Inside a crawler's camera carrier, a gearmotor and a slip ring have to be held behind a gear train, and should go in as one unit. Coordinates are from the roll axis, seen from the front, in mm.

- Seat: a flat face with M3 threads at (-4, -26.5) and (-12.5, -19.5). It is open 35 across round the axis and 18 across round the motor.
- Room: a cavity 38 wide, from -34 to +19 in height, with 5.5 corners. Hexagon posts, 5 across flats, stand on the seat at (±14.5, 14.5) and (-14.5, -29.5).
- Motor, behind: centre (9.5, -20.3), pilot 5 x 1.2, two M2 threads 4 deep, 5 to either side. It reacts with up to 0.8 N m.
- Slip ring, on the axis: 12.4 body, with a 1.5 thick flange behind that has 2.2 holes at 8.7 to either side.
- The pinion's rear face is 2.5 ahead of the seat. Its hub runs in a bearing in the carrier, which sets the gears' centre distance and takes the tooth force off the gearhead.

Dry gas inside. 100 a year.

Everything mounts in one plane, so a flat plate is enough: 3 mm of 6061 aluminium. Several holes are narrower than the plate is thick and their places matter, so outline and holes are milled and drilled in one clamping.

The thickness suits the screws. An M2 x 6 from the front leaves 3 mm in the motor's 4 mm threads, and its 2 mm head stays 0.5 mm behind the pinion. The slip ring's M2 x 4 screws find 2.5 mm of thread in the plate.

A 5.1 mm hole centres the motor by its pilot, and a 12.5 mm hole passes the slip ring. The two M3 screws stand 11 mm apart, so the motor's 0.8 N m puts about 73 N on each.

The plate is 37.6 mm wide, 0.2 mm clear of the cavity on each side. It stops 12 mm above the axis, and three corners are cut off slantwise to leave room for the posts.

The model, in build123d:

```python
"""Roll plate."""

from math import cos, radians, sin
from build123d import *

CLEAR = {1.6: 1.8, 2: 2.4, 2.5: 2.9, 3: 3.4, 4: 4.5, 5: 5.5}
CAVITY_W = 38
CAVITY_Z = (-34, 19)
PLATE_T = 3
ROLL_M = 0.8
ROLL_TEETH = (18, 38)
ROLL_MOTOR_ANGLE = -65
ROLL_CENTRES = ROLL_M * sum(ROLL_TEETH) / 2
ROLL_MOTOR = (ROLL_CENTRES * cos(radians(ROLL_MOTOR_ANGLE)), ROLL_CENTRES * sin(radians(ROLL_MOTOR_ANGLE)))
PLATE_SCREWS, RING_SCREW_X, ROLL_MOTOR_PCD = [(-4, -26.5), (-12.5, -19.5)], 8.7, 10
Z = Vector(0, 0, 1)
SIDES = (1, -1)
CUT = Mode.SUBTRACT


def polar(r, angle):
    return r * cos(radians(angle)), r * sin(radians(angle))


def circle_of(d, count, first=0):
    return [polar(d / 2, first + 360 * k / count) for k in range(count)]


def frame(origin, z_dir, x_dir=None):
    return Plane(origin=origin, z_dir=z_dir, x_dir=x_dir).location


def sunk(places, way, profile):
    """Holes with a profile of (diameter, depth) points; way points out of the face."""
    points = [(0, 0, -profile[0][1]), *((d / 2, 0, -depth) for d, depth in profile)]
    if profile[-1][0]:
        points.append((0, 0, -profile[-1][1]))
    tool = Solid.revolve(Face(Wire.make_polygon(points)), 360, Axis.Z)
    with Locations(*[frame(p, way) for p in places]):
        add(tool, mode=CUT)


def bored(places, way, d, depth, lead_in=0.0):
    sunk(places, way, [(d + 2 * lead_in, 0), (d, lead_in), (d, depth)] if lead_in else [(d, 0), (d, depth)])


def roll_motor_screws():
    return [(ROLL_MOTOR[0] + x, ROLL_MOTOR[1] + y) for x, y in circle_of(ROLL_MOTOR_PCD, 2)]


side, low, top = CAVITY_W / 2 - 0.2, CAVITY_Z[0] + 3.5, 12
with BuildPart() as p:
    with BuildSketch() as outline:
        Polygon((-side, -21), (-8, low), (side, low), (side, 0), (8, top), (-8, top), (-side, 0), align=None)
        fillet(outline.vertices(), 4)
    extrude(amount=PLATE_T)
    bored([(0, 0, PLATE_T)], Z, 12.5, PLATE_T)
    bored([(*ROLL_MOTOR, PLATE_T)], Z, 5.1, PLATE_T)
    bored([(x, y, PLATE_T) for x, y in roll_motor_screws()], Z, CLEAR[2], PLATE_T)
    bored([(x, y, PLATE_T) for x, y in PLATE_SCREWS], Z, CLEAR[3], PLATE_T)
    bored([(s * RING_SCREW_X, 0, PLATE_T) for s in SIDES], Z, 2, PLATE_T)

result = p.part
```
